Each measuring camera of a 3D scanner looks out through an opening in a black plastic housing. A red hood closes the opening round the lens and shades it from stray light. This is the right-hand one. Coordinates: x from the scanner's middle, y backward, z up from its underside, in mm.

- The housing's front wall runs from (62, −192) to (280, −174) at z = 0, leans back 0.7° and is open above z = 72. Its roof is at z = 162.
- Behind the opening a higher part of the housing begins at y = −120, for x below 197.
- The camera's barrel is 38 mm in diameter. Its front is at (203, −175, 119), turned 14° toward the middle. It mustn't touch the hood.
- Keep a view of 60 x 45 mm clear, 20 mm ahead of the lens.
- The hood carries no load, but it rides on a robot's wrist, where every gram counts.
- 300 a year, in clean indoor air.

This is a thin visible shell with a funnel in it, so I mould it in ABS, coloured right through. The wall is 2.5 mm, but the funnel's left and right sides thicken from about 2.2 mm at the front to 3.4 mm at the back. Inside corners have a 1.5 mm radius.

The front closes the opening from just above the sill. The roof runs on backward over the housing's own roof and stops just short of the higher part, which gives a broad lap for glue and hides the joint from above. The mould's draft opens this lap from nothing at the front to 0.9 mm at the back, so the glue must be one that fills gaps, such as a two-part acrylic.

A rectangular funnel narrows from about 98 x 58 mm at the front to 56 x 46 mm at y = −162. There a thin end wall shuts out light round the barrel. Because the barrel stands at 14°, its hole is a slot, 46 mm wide and 40 high, centred 3 mm outward of the lens. That leaves 1 mm above and below.

The mould opens along y, with 0.7° of draft. I lay the hood 3.5° askew in it, so that the halves close at an angle along the inner edge and don't scrape.

The model, in CadQuery:

```python
"""Right hood."""

import math
import cadquery as cq

MOULD_DRAFT = math.tan(math.radians(0.7))
SHUT_OFF = 3.5  # degrees off the pull, where a mould's cavity closes on its core
COVE = 1.5  # radius in the inside corners of mouldings
WING_H = 162
HUMP_H = 182
SHELL = 3
MIDDLE = 62
SILL = 72
WING = [(MIDDLE, -192), (280, -174), (293, -112), (302, 2), (204, 14), (204, 66), (166, 72), (166, 160), (MIDDLE, 160)]
HUMP_X = 199
HUMP_Y = -122
HOOD_NOSE = (273, -197)
HOOD_WALL = 2.5
FUNNEL_Y = -162
HOOD_PLAN = [(MIDDLE + 2, WING[0][1] - 1), HOOD_NOSE, (279, -174), (294, -100), (MIDDLE + 0.5, -100)]
BEHIND_HOOD = [(0, HUMP_Y + 1), (HUMP_X - 1, HUMP_Y + 1), (HUMP_X, HUMP_Y + 9), (360, HUMP_Y + 9), (360, 0), (0, 0)]
WINDOW_X = 208
WINDOW = (96, 58)
LENS_AT = (203, -175, 119)


def hood_block(wall=0):
    """The hood's bulk, drafted along y and open toward the back, less a wall."""
    plan = cq.Workplane("XY").polyline(HOOD_PLAN).close()
    if wall:
        plan = plan.offset2D(-wall)
    low, high, rise = SILL + 0.7 + wall, WING_H + HOOD_WALL - wall - 0.15, 100 * MOULD_DRAFT
    profile = (
        cq.Workplane("YZ")
        .polyline([(-200, low), (-100, low - rise), (-100, high + rise), (-200, high)])
        .close()
        .extrude(320)
    )
    return plan.extrude(HUMP_H).intersect(profile)


def hood_funnel(wall=0):
    mouth = cq.Sketch().rect(WINDOW[0] + 8 + 2 * wall, WINDOW[1] + 2 + 2 * wall).vertices().fillet(3 + wall)
    throat = cq.Sketch().rect(56 + 2 * wall, 46 + 2 * wall).vertices().fillet(5 + wall)
    return (
        cq.Workplane("XZ")
        .placeSketch(
            mouth.moved(cq.Location(cq.Vector(WINDOW_X, LENS_AT[2], 200))),
            throat.moved(cq.Location(cq.Vector(LENS_AT[0] + 3, LENS_AT[2], -FUNNEL_Y - wall))),
        )
        .loft(ruled=True)
        .faces(">Y")
        .edges()
        .fillet(COVE + wall)
    )


def wing_room():
    """The space behind the drafted front wall of the wing."""
    along = (cq.Vector(*WING[1]) - cq.Vector(*WING[0])).normalized()
    front = cq.Plane(origin=(*WING[0], 0), xDir=along, normal=(along.y, -along.x, MOULD_DRAFT))
    top = WING_H - 0.15
    profile = (
        cq.Workplane("YZ")
        .polyline([(-200, 0), (-100, 0), (-100, top + 100 * MOULD_DRAFT), (-200, top)])
        .close()
        .extrude(360)
    )
    return (
        cq.Workplane(front)
        .workplane(offset=-SHELL - 1)
        .center(-80, 0)
        .rect(400, HUMP_H, centered=False)
        .extrude(SHELL + 1 - 150)
        .intersect(profile)
    )


def hood_room():
    funnel = hood_funnel(HOOD_WALL)
    # all edges are rounded but those of the open end
    room = hood_block(HOOD_WALL).edges("not >Y").fillet(COVE).cut(funnel)
    pierced = room.faces().filter(lambda face: bool(face.innerWires())).val()
    room = room.newObject(pierced.innerWires()[0].Edges()).fillet(COVE)
    behind = cq.Workplane("XY").polyline(BEHIND_HOOD).close().extrude(240)
    return room.union(wing_room().cut(funnel)).union(behind)


def lens_slot():
    """The slot for the lens, which runs askew to the funnel's floor, along the mould's slide."""
    slide = cq.Vector(math.cos(math.radians(90 - SHUT_OFF)), math.sin(math.radians(90 - SHUT_OFF)), 0)
    start = cq.Vector(LENS_AT[0] + 3, FUNNEL_Y, LENS_AT[2]) - slide
    outline = cq.Workplane("XZ", origin=start.toTuple()).slot2D(46, 40).val()
    return cq.Workplane(obj=cq.Solid.extrudeLinear(outline, [], slide * (HOOD_WALL + 2)))


def make_right_hood():
    return hood_block().cut(hood_room()).cut(hood_funnel()).cut(lens_slot())


result = make_right_hood()
```
